A furnace and its insulating sleeve, 81 mm across, stand on an aluminium cooler and need a gas-tight jacket that also carries a welded-on stainless tray of 0.9 mm, pressed down with 30 N. From the cooler's shoulder at z = 0, its spigot is 85.8 mm across up to z = 5.8, then 84.3 mm up to z = 13, with a 2 mm O-ring in a groove of 81.3 mm diameter from z = 8.5 to 11.15. Radial M3 threads lie at z = 4, at 90, 210 and 330°. The sleeve reaches z = 113, the tray's underside lies at z = 114, and an air duct leaves a 91.9 mm opening round the jacket; 200 a year.

Stock stainless 304 tube, 88.9 x 3 mm, is nearly the finished part: its 82.9 mm bore clears the sleeve, it passes the duct's opening with 1.5 mm to spare, and it welds to the tray. It is sawn, faced to 114 mm and bored at one end.

The bore does the sealing. At 84.5 mm it leaves the O-ring 1.6 mm of its 2 mm, a squeeze of 20 %. Below it the mouth opens to 86 mm for the first 6 mm, and a 2 mm cone of about 20° leads from one to the other, so the ring is pressed in gradually.

The three 3.4 mm screw holes lie in that wider mouth. The free O-ring is 85.3 mm across, so it passes their edges without touching them.

The mouth still has 1.45 mm of wall, ample for 30 N and three M3 screws.

CAD program (CadQuery, mm):

```python
"""Pot."""

import cadquery as cq

H = 210
T = 1.52
BUSH_H = 18
CLEAR = {2: 2.2, 3: 3.4, 4: 4.5}
BASE_T = 10
HEAD_T = 12
SPIGOT_H = 13
GROOVES, GROOVE_W, FIN_T = 7, 4, 1.5
HEAD_Z = BASE_T + GROOVES * (GROOVE_W + FIN_T) - FIN_T
LEG_H = 47
POT_D = 88.9
POT_WALL = 3
POT_SCREWS = (90, 210, 330)
POT_SCREW_Z = 4
POT_MOUTH = 86
POT_SEAL = 84.5
POT_BORES = [(POT_MOUTH, 0), (POT_MOUTH, 6), (POT_SEAL, 8), (POT_SEAL, SPIGOT_H + 0.5)]
POT_Z = HEAD_Z + HEAD_T
TRAY_T = 0.91
SEAL_T = 8
SEAL_SQUEEZE = 0.3
POT_H = H + BUSH_H - (1 - SEAL_SQUEEZE) * SEAL_T - TRAY_T - (T + LEG_H + POT_Z)


def turned(*profile):
    """A body turned about z from corners (diameter, z)."""
    return (
        cq.Workplane("XZ")
        .polyline([(d / 2, z) for d, z in profile])
        .close()
        .revolve(360, (0, 0, 0), (0, 1, 0))
    )


bore = POT_D - 2 * POT_WALL
pot = turned(*POT_BORES, (bore, POT_BORES[-1][1]), (bore, POT_H), (POT_D, POT_H), (POT_D, 0))

screw_hole = cq.Workplane("YZ", origin=(0, 0, POT_SCREW_Z)).circle(CLEAR[3] / 2).extrude(POT_D)
for angle in POT_SCREWS:
    pot = pot.cut(screw_hole.rotate((0, 0, 0), (0, 0, 1), angle))

result = pot
```
